- Turns the wrist's bend drive through 90 degrees, at 1:1, with a mate made as its pair.
- Datum: the apex where both axes cross; distances run along this gear's axis.
- A smaller mitre pair sits inside, on the same apex; its teeth end 24 mm out along the cone. Its 12 mm shaft runs through this gear, on a 20 x 32 x 7 bearing at 23 to 30.
- Two bearings, 25 x 37 x 7, carry this gear at 35 to 42 and 89 to 96. The mesh is set by shims of 0.3 to 0.7 mm at the first.
- A spur pinion with a 25 mm bore sits at 98 to 110, with a 4x4x10 key.
- Bore of the housing round the teeth: 60 mm.
- Peak 6.7 N m, reversing, up to 2,240 rpm, in grease.
- Yearly need: 300.

The inner pair fixes how small this gear can be. With module 2, 28 teeth and an 8 mm face, the teeth begin 31.6 mm along the cone, clear of the inner ones at 24. With 20 teeth they would begin at 20.3 and collide. The tips measure 58.3 mm, inside the 60 mm bore.

Gear and shaft are one piece of 16MnCr5, since a joint behind the teeth would have no room beside the inner bearing. It is turned, the teeth and keyseat are milled, and seats and flanks are ground after hardening. Peak tooth force is only about 270 N, so hardness serves wear.

The front is bored for the 32 mm bearing. Behind that a 14 mm bore clears the inner shaft by 1 mm all round. A 28.5 mm collar takes the shim, and a circlip groove at 96 holds the rear bearing. The groove is 1.5 mm wide and ends at 97.5, to suit every shim: one of 0.7 mm moves the gear 0.2 mm toward the apex, and leaves 1.3 mm behind the bearing for the 1.2 mm circlip. The usual groove of 1.3 mm would leave only 1.1 mm. The added play does no harm, since the teeth push the gear onto its shim. The keyseat is 2.5 mm deep and leaves 3 mm of wall, so the pinion's shrink fit carries the torque and the key secures it.

CAD program (build123d, mm):

```python
"""Large mitre gear."""

import math
from typing import NamedTuple
from build123d import *

SEAT = 0.01
LEAD = 0.5
CIRCLIPS = {12: (11.5, 15, 1), 20: (19, 23.2, 1.2), 25: (23.9, 28.6, 1.2), 105: (102.6, 109.4, 2.5)}  # by shaft: groove, mean outside, thickness; DIN 471, the largest without lugs
KEYS = {"4x4x10": (4, 4, 10, 2.5), "4x4x25": (4, 4, 25, 2.5), "5x5x20": (5, 5, 20, 3), "6x6x32": (6, 6, 32, 3.5), "8x7x28": (8, 7, 28, 4)}  # DIN 6885 A: width, height, length, depth in the shaft


def spaced(count, first=0):
    return [first + 360 * k / count for k in range(count)]


def circlip_groove(shaft, start, play=0.1):
    """Root diameter, start and end."""
    root, _, thick = CIRCLIPS[shaft]
    return root, start, start + thick + play


class Turned(NamedTuple):
    """A body of revolution: (diameter, z) along its outside and its bore, z rising."""
    outside: list
    inside: list = []
    chamfer: float = LEAD
    sharp: float = 0  # the diameter that keeps its edges, for teeth


def steps(start, *lengths):
    """(diameter, z) corners of a stepped profile, from each step's diameter and the z at which it ends."""
    starts = [start, *[end for _, end in lengths]]
    return [corner for (d, end), begin in zip(lengths, starts) for corner in ((d, begin), (d, end))]


class Keyseat(NamedTuple):
    """A key's seat in the +x side of a shaft."""
    key: str
    shaft: float
    middle: float


MITRE_MODULE, MITRE_ADDENDUM, MITRE_DEDENDUM, MITRE_BACKLASH = 2, 1.6, 2, 0.1  # involute stub teeth
LARGE_MITRE_TEETH = (28, 8)
MITRE_SEATS = (35, 89)
MESH_SHIM, MITRE_COLLARS = 0.5, {25: 28.5, 20: 23.5}  # a shim behind each gear's collar sets the mesh
LARGE_MITRE_END = 110
J5_PLANE = 98
LARGE_MITRE_SHANK, LARGE_MITRE_BORE = steps(33, (MITRE_COLLARS[25], MITRE_SEATS[0] - MESH_SHIM), (25 + SEAT, LARGE_MITRE_END)), [(32 - SEAT, 30), (27, 31.5), (14, LARGE_MITRE_END)]
LARGE_MITRE_GROOVE = circlip_groove(25, 96, 0.3)  # the thickest shim takes 0.2 of the play
LARGE_MITRE_KEY = Keyseat("4x4x10", 25, J5_PLANE + 6)


def outline(corners, on=Plane.XY):
    """A sketch of a polygon; a corner with a third number is rounded to that radius."""
    with BuildSketch(on) as sketch:
        Polygon(*[corner[:2] for corner in corners], align=None)
        for u, v, radius in [corner for corner in corners if len(corner) == 3]:
            fillet(sketch.vertices().sort_by_distance((u, v, 0))[0], radius)
    return sketch.sketch


def contours(shape):
    """(radius, z) along the outside and the bore of a turned shape, with its square edges chamfered."""
    def chamfered(profile, outward):
        line = [Vector(d / 2, z) for d, z in profile]
        line = [line[0] - Vector(2 * outward, 0), *line, line[-1] - Vector(2 * outward, 0)]
        corners = []
        for before, here, after in zip(line, line[1:], line[2:]):
            into, out = (here - before).normalized(), (after - here).normalized()
            size = min(shape.chamfer, (here - before).length / 2, (after - here).length / 2)
            square = into.cross(out).Z * outward > 0.99 and abs(2 * here.X - shape.sharp) > 0.001
            corners += [here - into * size, here + out * size] if square else [here]
        return [(corner.X, corner.Y) for corner in corners]

    outside, inside = chamfered(shape.outside, 1), chamfered(shape.inside, -1) if shape.inside else []
    if inside and shape.inside[0][1] > shape.outside[0][1]:  # a blind bore
        inside[:2] = [(shape.inside[0][0] / 2, shape.inside[0][1])]
    if inside and shape.inside[-1][1] < shape.outside[-1][1]:
        inside[-2:] = [(shape.inside[-1][0] / 2, shape.inside[-1][1])]
    return outside, inside


def section(shape):
    """The half section of a turned shape, as a sketch on the XZ plane."""
    outside, inside = contours(shape)
    if not inside:
        inside = [(0, outside[0][1]), (0, outside[-1][1])]
    elif inside[0][1] > outside[0][1]:
        inside = [(0, outside[0][1]), (0, inside[0][1]), *inside]
    elif inside[-1][1] < outside[-1][1]:
        inside = [*inside, (0, inside[-1][1]), (0, outside[-1][1])]
    return outline(outside + inside[::-1], Plane.XZ)


def half_tooth(module, count, radius, shift=0, thinner=0):
    """Half the angle, in radians, that a 20 degree involute tooth spans at a radius."""
    pressure = math.radians(20)
    roll = math.acos(min(1, module * count / 2 * math.cos(pressure) / radius))
    thickness = module * (math.pi / 2 + 2 * shift * math.tan(pressure)) - thinner
    return thickness / (module * count) + math.tan(pressure) - pressure - math.tan(roll) + roll


def key_plane(seat):
    return Plane((seat.shaft / 2 - KEYS[seat.key][3], 0, seat.middle), (0, 0, 1), (1, 0, 0))


def keyseat(seat):
    width, height, length, _ = KEYS[seat.key]
    with BuildSketch(key_plane(seat)) as slot:
        SlotOverall(length, width)
    extrude(slot.sketch, height, mode=Mode.SUBTRACT)


def mitre_point(along, above):
    """(diameter, z) of a point that lies so far along a mitre gear's pitch cone, and so far above it."""
    return (along + above) * math.sqrt(2), (along - above) / math.sqrt(2)


def mitre_blank(teeth, shank, bore=()):
    count, face = teeth
    cone = MITRE_MODULE * count / math.sqrt(2)
    toe, heel, back = mitre_point(cone - face, MITRE_ADDENDUM * (1 - face / cone)), mitre_point(cone, MITRE_ADDENDUM), mitre_point(cone, -1.6 * MITRE_MODULE)
    return Turned([toe, heel, back, (back[0], shank[0][1]), *shank], steps(toe[1], *bore), 0.3)


LARGE_MITRE = mitre_blank(LARGE_MITRE_TEETH, LARGE_MITRE_SHANK, [(38, 22), *LARGE_MITRE_BORE])


def mitre_flank(count):
    """Points of the involute flank on the back cone (Tredgold): across the gap, and above the pitch cone."""
    virtual = count * math.sqrt(2)
    pitch = MITRE_MODULE * virtual / 2
    radii = [pitch - MITRE_DEDENDUM + k * (MITRE_DEDENDUM + 1.3 * MITRE_MODULE) / 6 for k in range(7)]
    gaps = [math.pi / virtual - half_tooth(MITRE_MODULE, virtual, r, 0, MITRE_BACKLASH) for r in radii]
    return [(r * math.sin(gap), r * math.cos(gap) - pitch) for r, gap in zip(radii, gaps)]


def mitre_gap(count):
    """One tooth gap, on the +x side; it tapers toward the apex."""
    with BuildPart() as gap:
        for share in (0.55, 1.15):
            reach = share * MITRE_MODULE * count / 2
            right, left = ([(k * share * u, -share * v) for u, v in mitre_flank(count)] for k in (1, -1))
            with BuildSketch(Plane((reach, 0, reach), (0, 1, 0), (1, 0, 1))):
                with BuildLine():
                    Spline(*right)
                    Line(right[-1], left[-1])
                    Spline(*left[::-1])
                    Line(left[0], right[0])
                make_face()
        loft(ruled=True)
    return gap.part


def cut_mitre_teeth(count):
    gap = mitre_gap(count)
    with Locations(*[Rot(0, 0, angle) for angle in spaced(count, 180 / count)]):
        add(gap, mode=Mode.SUBTRACT)


def groove(root, start, end):
    revolve(outline([(root / 2, start), (root / 2 + 5, start), (root / 2 + 5, end), (root / 2, end)], Plane.XZ), Axis.Z, mode=Mode.SUBTRACT)


with BuildPart() as gear:
    revolve(section(LARGE_MITRE), Axis.Z)
    groove(*LARGE_MITRE_GROOVE)
    keyseat(LARGE_MITRE_KEY)
    cut_mitre_teeth(LARGE_MITRE_TEETH[0])

result = gear.part
```
